- Holds a fibre coupler in a panel: the coupler is pushed in until its collar stops, and this part must then keep it from coming back out.
- Datum: the collar's face, z away from it; x from the coupler's centre.
- Sheet: 1.6 mm thick, opening 13.3 × 9.7 mm.
- Coupler: a seat in each narrow side, floors 12.5 mm apart and about 0.25 deep, from z = 0.6 to 9.4 and x = −3.1 to 3.8. A channel 4.2 wide, centred at z = 5, joins them round the +x side; its floor is at x = 4.5, with 1.2 mm corner radii.
- It goes on from +x, without tools, and stays on through handling.
- A 40 N cord pull puts 20 N on each side.
- Fingers must be able to free the coupler.
- 100,000 needed yearly.

Only about 0.4 mm a side lies between the seats' floors and the opening, so the spring must fold nearly flat. That calls for thin steel: type 301 spring strip, 0.2 mm, made in a progressive die and tumbled.

Two 6 × 8.6 mm cheeks sit in the seats, joined by a 4 mm strap. From each a tongue, 3 mm wide and 6.7 long, is bent out at 8° toward the collar. It ends 1.87 mm from the collar, or 1.77 as the clip shifts, so it always clears the 1.6 mm sheet.

The tips overlap the opening by about 0.7 mm a side. Folding strains them 1.5 × 0.2 × 0.73 / 6.7² = 0.5%.

Cord pull spreads the tongues rather than folding them. Its line lies 0.93 mm off the root, though, and 20 × 0.93 / 0.02 mm³ = 930 MPa is near yield, and 20 N is also near the free tongue's buckling load. That load must be tested.

CAD program (FreeCAD, mm):

```python
"""Panel clip.

z = 0 lies 1.5 mm behind the collar's face, so each z here is 1.5 more than its distance from that face.
"""

from math import cos, radians, sin

import FreeCAD as App
import Part
from FreeCAD import Vector

BODY_L = 9.5
COLLAR_W = 14.9
CLIP_T, CLIP_R, CLIP_SPAN, CLIP_X = 0.2, 1.2, 12.5, 4.5
CHEEK_L, CHEEK_D, CHEEK_Z, CHEEK_R, STRAP_W = 6, 8.6, 6.5, 0.3, 4
TONGUE_W, TONGUE_ROOT, TONGUE_L, TONGUE_ANGLE, TONGUE_GAP = 3, 10, 6.7, 8, 0.4


def rounded_box(length, width, height, corner, axis, radius):
    box = Part.makeBox(length, width, height, corner)
    edges = [e for e in box.Edges if abs(e.tangentAt(e.FirstParameter).dot(axis)) > 0.99]
    return box.makeFillet(radius, edges)


cheek, a = CLIP_SPAN / 2, radians(TONGUE_ANGLE)

# strap
strap_z = CHEEK_Z - STRAP_W / 2
inside = rounded_box(
    2 * CLIP_X, CLIP_SPAN, STRAP_W,
    Vector(-CLIP_X, -cheek, strap_z), Vector(0, 0, 1), CLIP_R,
)
outside = rounded_box(
    2 * (CLIP_X + CLIP_T), CLIP_SPAN + 2 * CLIP_T, STRAP_W,
    Vector(-CLIP_X - CLIP_T, -cheek - CLIP_T, strap_z), Vector(0, 0, 1), CLIP_R + CLIP_T,
)
strap = outside.cut(inside).common(
    Part.makeBox(BODY_L, COLLAR_W, STRAP_W, Vector(CHEEK_L / 2, -COLLAR_W / 2, strap_z))
)

# cheek and its window
window = Part.makeBox(
    TONGUE_W + 2 * TONGUE_GAP, CLIP_T, TONGUE_L + TONGUE_GAP,
    Vector(-TONGUE_W / 2 - TONGUE_GAP, cheek, TONGUE_ROOT - TONGUE_L - TONGUE_GAP),
)
plate = rounded_box(
    CHEEK_L, CLIP_T, CHEEK_D,
    Vector(-CHEEK_L / 2, cheek, CHEEK_Z - CHEEK_D / 2), Vector(0, 1, 0), CHEEK_R,
).cut(window)

# tongue, pointing at the collar
x = -TONGUE_W / 2
y, z = cheek + TONGUE_L * sin(a), TONGUE_ROOT - TONGUE_L * cos(a)
profile = Part.makePolygon([
    Vector(x, cheek, TONGUE_ROOT),
    Vector(x, y, z),
    Vector(x, y + CLIP_T * cos(a), z + CLIP_T * sin(a)),
    Vector(x, cheek + CLIP_T, TONGUE_ROOT),
    Vector(x, cheek, TONGUE_ROOT),
])
tongue = Part.Face(profile).extrude(Vector(TONGUE_W, 0, 0))

side = plate.fuse(tongue)
result = strap.multiFuse([side, side.mirror(Vector(0, 0, 0), Vector(0, 1, 0))]).removeSplitter()
Part.show(result)
```
